- One sheet of the stator core in a 14-pole underwater motor that turns at up to 4,500 rpm.
- For 500 cores a year, each 16 mm high. One die is budgeted.
- Inside: an aluminium tube of 12.12 mm with a flat 5.81 mm from the axis, bonded to the core. The joint carries 0.28 N m.
- Outside: magnets 4.2 mm wide on a 23.04 mm bore, with about 0.9 T in the gap. The core's rim later gets 0.15 mm of resin, and at least 0.3 mm must stay free.
- Winding: twelve coils, each of 17 turns of 0.315 mm wire, laid over 0.2 mm of powder insulation.
- Runs flooded, under resin.

Seven pole pairs at 4,500 rpm take the field through 525 cycles a second, so the core is built from thin insulated sheet to hold down eddy currents. M400-50A, 0.5 mm thick, is a stock grade, and 16,000 pieces a year justify the progressive die.

The outside is 22 mm. That leaves 0.52 mm to the magnets and 0.37 mm once the rim is coated. The bore is 12.2 mm with a flat at 5.85 mm, so there is 0.04 mm for glue and the core can't turn.

Twelve teeth of 1.8 mm leave room for copper to fill 43% of each insulated slot. The cost is magnetic: 0.9 × 4.2 / 1.8 = 2.1 T, more than the steel carries, so some flux leaks past. The 1.6 mm slot mouths still let the wire in after coating. Inner corners have a 0.3 mm radius, which spares the punch and helps the powder cover them.

The model, in FreeCAD:

```python
"""Lamination."""

import math
import FreeCAD as App
import Part
from FreeCAD import Vector

STACK_BORE = 12.2
STACK_FLAT = 5.85
STATOR_D = 22
SHEET_T = 0.5
TEETH = 12
YOKE_D, TOOTH_W, SHOE_T, SLOT_MOUTH, PUNCH_R = 14.4, 1.8, 0.8, 1.6, 0.3

ORIGIN = Vector(0, 0, 0)
Z_AXIS = Vector(0, 0, 1)


def flatted_round(d, flat, height):
    cylinder = Part.makeCylinder(d / 2, height)
    return cylinder.cut(Part.makeBox(d, d, height, Vector(flat, -d / 2, 0)))


def polar(shape, count, start_angle=0):
    return [shape.rotated(ORIGIN, Z_AXIS, start_angle + i * 360 / count) for i in range(count)]


def make_lamination():
    ring = Part.makeCylinder(STATOR_D / 2, SHEET_T)
    ring = ring.cut(Part.makeCylinder(STATOR_D / 2 - SHOE_T, SHEET_T))
    # Turn the seam into a slot mouth
    ring = ring.rotated(ORIGIN, Z_AXIS, 180 / TEETH)
    mouth = Part.makeBox(4 * SHOE_T, SLOT_MOUTH, SHEET_T,
                         Vector(STATOR_D / 2 - 2 * SHOE_T, -SLOT_MOUTH / 2, 0))
    shoes = ring.cut(polar(mouth, TEETH, 180 / TEETH))

    # Teeth run from inside the yoke to the middle of the shoes
    tooth = Part.makeBox(STATOR_D / 2 - SHOE_T / 2 - STACK_BORE / 2, TOOTH_W, SHEET_T,
                         Vector(STACK_BORE / 2, -TOOTH_W / 2, 0))
    yoke = Part.makeCylinder(YOKE_D / 2, SHEET_T)
    body = yoke.multiFuse(shoes.Solids + polar(tooth, TEETH)).removeSplitter()

    # Upright edges at every corner except those on the outer diameter
    corners = [e for e in body.Edges
               if abs(e.CenterOfMass.z - SHEET_T / 2) < 1e-4
               and math.hypot(e.CenterOfMass.x, e.CenterOfMass.y) < STATOR_D / 2 - SHOE_T / 2]
    body = body.makeFillet(PUNCH_R, corners)
    return body.cut(flatted_round(STACK_BORE, STACK_FLAT, SHEET_T))


lamination = make_lamination()

result = lamination
Part.show(result)
```
